Landing gear for one side of a 111 g toy quadcopter.
- Datum: floor under the craft's centre, x across, y along, z up, mm.
- Mounts under the body at z 35.5: round sockets 3.1 across and 5.3 deep at (31.5, ±34), and pilots for 1.7 x 5 screws at (26, ±34).
- A camera 28 wide hangs in the middle, 10.6 above the floor, and its door swings down and aft; keep the space within x ±18 free.
- Two rubber pads, 4 x 12 x 2, go under it at y ±27 and touch the floor.
- Worst landing: ten times the craft's weight on this side alone, 10.9 N.
- The same piece must serve the other side.
- 200,000 a year, with no slides in the mould.

I join two legs with one runner, at x 43.5, outboard of the mounts for a wide stance and clear of the camera. The piece is symmetrical fore and aft, so turned half round it fits the other side.

Each leg takes 5.4 N. The runner is 12 mm outboard, which makes 65 N mm at the leg's top. The section is 6.2 x 3.8 mm with bevelled sides, modulus about 11.7 mm³, so the stress is 5.6 MPa, or 8 with the pads' 7 mm offset. PP carries that and bends in worse falls.

A 2.9 mm peg, 5 mm long, locates each leg, and a screw beside it in a small tab holds it up. The legs lean out 3 degrees to leave the mould, which parts along the section's side ridges. The pads hold the runner 1 mm off the floor, and between them it arches up another 1.8 mm. The pads' pockets are 0.3 mm undersize, and grip without glue.

The part in CadQuery (millimetres):

```python
"""Skid."""

import math
import cadquery as cq

CLEAR = 2
HEAD_ROOM = 3.5
SKID_TOP, LEG_X, LEG_Y, LEG_LEAN, RUNNER_X, RUNNER_ARCH = 35.5, 31.5, 34, 3, 43.5, 1.8
SKID_T, SKID_W, SKID_BEND, SKID_TURN = 3.8, 6.2, 4.5, 3.5
SKID_SCREW_X, SKID_PEG_D, SKID_PEG_L, SKID_TAB = 26, 3, 5, (3, 1.2)  # the tab's height, and what is left under the screw's head
PAD_SIZE, PAD_R, PAD_T, PAD_Y, PAD_GRIP, SOLE_Z = (4, 12), 1.7, 2, 27, 0.15, 1
FLUTE = (3.4, 36, 1.3)  # under the runner: width, length, and the wall over it before the arch adds to it


def lean(degrees, height):
    return abs(height) * math.tan(math.radians(degrees))


def skid_path():
    """The middle line of a skid, from the top of a leg to the middle of the runner: down, out, forward and over the arch."""
    z = SOLE_Z + SKID_T / 2
    top = cq.Vector(LEG_X - lean(LEG_LEAN, 1), LEG_Y, SKID_TOP + 1)
    knee = cq.Vector(LEG_X + lean(LEG_LEAN, SKID_TOP - z), LEG_Y, z)
    down = (knee - top).normalized()
    reach = SKID_BEND * math.tan(math.radians((90 - LEG_LEAN) / 2))
    bend_start = knee - down * reach
    bend_end = knee + cq.Vector(reach, 0, 0)
    turn_start = cq.Vector(RUNNER_X - SKID_TURN, LEG_Y, z)
    turn_end = cq.Vector(RUNNER_X, LEG_Y - SKID_TURN, z)
    sole_end = cq.Vector(RUNNER_X, PAD_Y - PAD_SIZE[1] / 2, z)
    rise_end = cq.Vector(RUNNER_X, sole_end.y / 2, z + RUNNER_ARCH / 2)
    rise = cq.Edge.makeTangentArc(sole_end, cq.Vector(0, -1, 0), rise_end)
    return cq.Wire.assembleEdges([
        cq.Edge.makeLine(top, bend_start),
        cq.Edge.makeTangentArc(bend_start, down, bend_end),
        cq.Edge.makeLine(bend_end, turn_start),
        cq.Edge.makeTangentArc(turn_start, cq.Vector(1, 0, 0), turn_end),
        cq.Edge.makeLine(turn_end, sole_end),
        rise,
        cq.Edge.makeTangentArc(rise_end, rise.tangentAt(1), cq.Vector(RUNNER_X, 0, z + RUNNER_ARCH)),
    ])


path = skid_path()
flat = SKID_W / 2 - 0.7
section = (
    cq.Sketch()
    .polygon([
        (SKID_W / 2, 0), (flat, SKID_T / 2), (-flat, SKID_T / 2),
        (-SKID_W / 2, 0), (-flat, -SKID_T / 2), (flat, -SKID_T / 2), (SKID_W / 2, 0),
    ])
    .vertices(">Y or <Y")
    .fillet(1)
)
runner_middle = cq.Plane(
    origin=(RUNNER_X, 0, SOLE_Z + SKID_T / 2 + RUNNER_ARCH), xDir=(1, 0, 0), normal=(0, 1, 0)
)
# the leg leans out 3 degrees to leave the mould
skid = cq.Workplane(runner_middle).placeSketch(section).sweep(path, transition="transformed")
skid = skid.cut(
    cq.Workplane("XY", origin=(LEG_X, LEG_Y, SKID_TOP)).rect(2 * SKID_W, 2 * SKID_W).extrude(SKID_T)
)

tab_r = SKID_W / 2 - 0.4
tab = (
    cq.Workplane("XY", origin=(SKID_SCREW_X, LEG_Y, SKID_TOP - SKID_TAB[0]))
    .moveTo(0, -tab_r)
    .lineTo(LEG_X - SKID_SCREW_X, -tab_r)
    .lineTo(LEG_X - SKID_SCREW_X, tab_r)
    .lineTo(0, tab_r)
    .threePointArc((-tab_r, 0), (0, -tab_r))
    .close()
    .extrude(SKID_TAB[0])
    .faces("<Z")
    .workplane(origin=(SKID_SCREW_X, LEG_Y, SKID_TOP - SKID_TAB[0]))
    .cboreHole(CLEAR, HEAD_ROOM, SKID_TAB[0] - SKID_TAB[1])
)
peg = (
    cq.Workplane("XY", origin=(LEG_X, LEG_Y, SKID_TOP))
    .circle((SKID_PEG_D - 0.1) / 2)
    .extrude(SKID_PEG_L)
    .faces(">Z")
    .chamfer(0.3)
)
skid = skid.union(tab).union(peg)

pad = (
    cq.Workplane("XY", origin=(RUNNER_X, PAD_Y, 0))
    .rect(*[size - 2 * PAD_GRIP for size in PAD_SIZE])
    .extrude(PAD_T)
    .edges("|Z")
    .fillet(PAD_R - PAD_GRIP)
)
flute_h = SOLE_Z + SKID_T - FLUTE[2]
more = lean(1, flute_h)
flute = (
    cq.Workplane("XY", origin=(RUNNER_X, 0, 0))
    .placeSketch(cq.Sketch().rect(FLUTE[0] + 2 * more, FLUTE[1] + 2 * more).vertices().fillet(1 + more))
    .extrude(flute_h, taper=1)
)
skid = skid.cut(pad).cut(flute)

result = skid.mirror("XZ", union=True)
```
